- Carries the ratings and approval marks of a flameproof switch box for the life of the valve.
- Datum: the shaft axis, on the cover's top face.
- A round boss on the cover, 72.5 mm across, is centred on the datum.
- The top ends 61 mm from the datum on the plate's side, and is 78 mm wide; its edges are rounded.
- Two blind holes for 2 mm drive rivets, 40 mm from the datum towards that end and 29 mm to either side.
- Outdoors: sun, rain, oil and cleaning. No load.
- 5,000 a year.

Marks on a box in a gas area must outlast sun and solvents, which rules out a printed label. The plate is 0.5 mm sheet of 304 stainless, stamped in one strip tool with its holes. A blank plate would say nothing of the box's ratings or approval, and ink on steel would fade like a label. So the marks are etched 0.1 mm deep after stamping, which leaves 0.4 mm of steel under them, and they need no ink to be read. They fill a field of 20 x 50 mm between the rivets, and the rivet holes locate the etching mask. Their wording must be that of the box's certificate, so it is kept in the mask's artwork and the program leaves it off. No plate is etched until the certificate settles that wording.

The boss takes up the middle of the cover, so the plate wraps round it. It starts as a rectangle of 38 x 70 mm, from 21 to 59 mm off the axis. An arc of 37.25 mm radius is then cut out, which leaves 1 mm to the boss. In the middle 21.75 mm of width remains, and beside the boss the plate keeps its full 38 mm near the ends.

The rivet holes are 2.3 mm, loose enough for the rivets to enter both holes in the cover. All corners are rounded by 1 mm, so they don't catch a sleeve or a cloth.

The part in CadQuery (millimetres):

```python
"""Rating plate."""

import math

import cadquery as cq

BOSS_D = 72.5
PLATE_X, PLATE_L, PLATE_W, PLATE_T, RIVET_Y = 40, 38, 70, 0.5, 29
RIVETS = [(PLATE_X, -RIVET_Y), (PLATE_X, RIVET_Y)]

boss_r = BOSS_D / 2 + 1
x0, x1 = PLATE_X - PLATE_L / 2, PLATE_X + PLATE_L / 2
arc_y = math.sqrt(boss_r**2 - x0**2)

# The ratings and approval marks are etched 0.1 deep from their own artwork, and left off
result = (
    cq.Workplane("XY")
    .moveTo(x0, -arc_y)
    .lineTo(x0, -PLATE_W / 2)
    .lineTo(x1, -PLATE_W / 2)
    .lineTo(x1, PLATE_W / 2)
    .lineTo(x0, PLATE_W / 2)
    .lineTo(x0, arc_y)
    .threePointArc((boss_r, 0), (x0, -arc_y))
    .close()
    .extrude(PLATE_T)
    .edges("|Z")
    .fillet(1)
    .faces(">Z")
    .workplane(origin=(0, 0, 0))
    .pushPoints(RIVETS)
    .hole(2 * 1.15)
)
```
